Under the floor plate of a quadcopter's arm clamp, one piece has to tie six M3 screws together and spread the pull of their heads; 3,000 a year are wanted, at low cost, for a bench-fitting issue that will not fly. Measured from the middle of the clamp, with y towards the tail, the six screws stand at (±15.25, ±15.25) and (±15.25, 30), while four other button heads, 5.7 mm across and 1.65 high, sit on the same face of the floor plate at (±10, ±10) and must stay reachable and not become the lowest point. The flight issue, cut later to the same shape in a stronger material, sees up to about 170 N from each arm, shared by its screws.

The four inner heads decide both shape and thickness. A 12 mm spine runs between them and joins a cross bar in front to a wider frame behind. The bars start at y = ±13.5, while the heads end at 12.85, so 0.65 mm stays free and a hex key reaches every head. At 2 mm the sheet is thicker than the 1.65 mm heads, which sit 0.35 mm inside its lower face.

Each of the six screws has a 3.2 mm hole in an eye of 3.7 mm radius, which gives its 5.7 mm head a full seat. An 18 × 8.5 window takes out the middle of the rear part to save mass.

Phenolic laminate is cheap and enough for the bench. It is drilled and routed, with rounded inside corners that the cutter can follow.

The part in CadQuery (millimetres):

```python
"""Brace."""

import cadquery as cq

BRACE_T = 2
SMALL_R = 1
INSIDE_R = 1.5
CORNER_R = 2
LARGE_R = 3
M3_HOLE = 3.2
POST_SPAN = 30.5
REAR_POST = (POST_SPAN / 2, 30)
STACK_LARGE = 30.5
BRACE_SPINE, BRACE_BAR, BRACE_EYE = 12, (13.5, 19), 3.7
BRACE_WINDOW_AT, BRACE_WINDOW = 23.3, (18, 8.5)


def pair(*places):
    """Each place on both sides of the centre line."""
    return [(side * x, y) for x, y in places for side in (1, -1)]


def square(size, y=0):
    return pair((size / 2, y - size / 2), (size / 2, y + size / 2))


def mirrored(half):
    """The corners of one side, followed by those of the other."""
    return half + [(-x, y) for x, y in reversed(half) if x]


# Ties the outer arm screws of both sides together under the clamp
x, (inner, outer) = STACK_LARGE / 2, BRACE_BAR
screws = square(STACK_LARGE) + pair(REAR_POST)

eyes = cq.Workplane("XY").pushPoints(screws).circle(BRACE_EYE).extrude(BRACE_T)

window = (
    cq.Workplane("XY")
    .center(0, BRACE_WINDOW_AT)
    .rect(*BRACE_WINDOW)
    .extrude(BRACE_T)
    .edges("|Z")
    .fillet(LARGE_R)
)

brace = (
    cq.Workplane("XY")
    .polyline(mirrored([
        (x, -outer + SMALL_R), (x, -inner), (BRACE_SPINE / 2, -inner), (BRACE_SPINE / 2, inner),
        (x, inner), (x, REAR_POST[1] + CORNER_R)]))
    .close()
    .extrude(BRACE_T)
    # Where the spine meets the bars
    .edges("|Z")
    .filter(lambda e: abs(e.Center().x) < BRACE_SPINE / 2 + 0.1)
    .fillet(LARGE_R)
    .union(eyes)
    # Where the eyes meet the straight edges
    .edges("|Z")
    .filter(lambda e: BRACE_SPINE / 2 + LARGE_R + 0.1 < abs(e.Center().x) < x + 0.1)
    .fillet(INSIDE_R)
    .cut(window)
    .faces(">Z")
    .workplane(origin=(0, 0, 0))
    .pushPoints(screws)
    .hole(M3_HOLE)
)

result = brace
```
